- Two of these hang a horizontal bar below a swivel hub, so that a therapy arm can reach low shoulders.
- Datum: x from the swivel axis toward the arm, z from the bar's axis.
- Hub: 40 mm across, z = 47 to 79.
- Bar: stainless tube, 50 mm wide and 20 mm high, with a 3 mm wall and edges rounded to 4.5 mm, starting at x = 22. A sleeve slides on it from x = 39.
- A 14 mm handle tube meets each outer face at x = 0, z = 76.
- Below z = 47, keep in front of x = 5: a locking plate swings past behind.
- Below z = 24, keep in front of x = 8: at the lowest setting a rail of the column's guide swings past behind. The guide's knob passes outside the plates, from 27 mm beside the swivel axis.
- The arm's housing reaches x = 22 at z = 94 and x = 28 at z = 50.
- The pair carries 60 N·m of tilt.
- 600 a year.

A flat plate on each side of the hub does this with one profile, laser-cut from 5 mm stainless 304. Left and right are the same piece.

The foot fits the bar's end like a step: it meets the end face and 15 mm of the top, which gives two weld lines square to each other. The plates are flush with the bar's sides, so on top they lie over its rounded edges: only the inner 0.5 mm of each plate touches, and a groove opens to 4.5 mm at the outer face. Fill that groove with weld, and run a fillet along the inner face. Its front stops at x = 37, 2 mm short of the sleeve.

Between the locking plate and the housing, the neck is squeezed to about 20 mm just below the hub. Two plates there have 2 × 5 × 20.5² / 6 = 700 mm³, so 60 N·m gives about 86 MPa. Above the neck the plate widens to 30 mm, from x = -10 to 20, to take the hub's weld. It runs up to z = 85, so the handle tube lands wholly on it.

The part in FreeCAD (millimetres):

```python
"""Head cheek, drawn flat: y here is the brief's z, and the thickness lies evenly about z = 0. Its foot passes the guide's knob and rail, its neck the locking plate and the arm's housing."""

import math

import FreeCAD as App
import Part
from FreeCAD import Vector

AXIS_X = 83
HUB_D = 40
HUB_H = 32
HEAD_DROP, CHEEK_T, CHEEK_X, CHEEK_TOP = 63, 5, (12, 6, -10), 85  # two cheeks hang the head bar below the hub, so that it comes down beside the guide for a small patient
HEAD_BAR = (50, 20, 3)
HEAD_BAR_X = (22, 170)
SHOE_X = (AXIS_X - 44, AXIS_X + 36)


def outline(corners, z=0):
    """A polygon of (x, y, radius) corners."""
    points = [Vector(x, y, z) for x, y, radius in corners]
    bends = []
    for i, point in enumerate(points):
        radius = corners[i][2]
        if not radius:
            bends.append((point,))
            continue
        to_last = (points[i - 1] - point).normalize()
        to_next = (points[(i + 1) % len(points)] - point).normalize()
        angle = to_last.getAngle(to_next) / 2
        length = radius / math.tan(angle)
        middle = point + (to_last + to_next).normalize() * (radius / math.sin(angle) - radius)
        bends.append((point + to_last * length, middle, point + to_next * length))
    edges = []
    for bend, following in zip(bends, bends[1:] + bends[:1]):
        if len(bend) == 3:
            edges.append(Part.Arc(*bend).toShape())
        edges.append(Part.LineSegment(bend[-1], following[0]).toShape())
    return Part.Face(Part.Wire(edges))


(foot, neck, back), root, half, hub = CHEEK_X, HEAD_BAR_X[0], HEAD_BAR[1] / 2, HEAD_DROP - HUB_H / 2 + 1
cheek = outline([(foot, -half, 3), (root, -half, 0), (root, half, 0), (SHOE_X[0] - 2, half, 0), (SHOE_X[0] - 2, half + 8, 10), (HUB_D / 2, HEAD_DROP + 2, 20), (HUB_D / 2, CHEEK_TOP, 10),
                 (back, CHEEK_TOP, 9), (back, hub, 5), (neck, hub, 3)], -CHEEK_T / 2).extrude(Vector(0, 0, CHEEK_T))

result = cheek
Part.show(result)
```
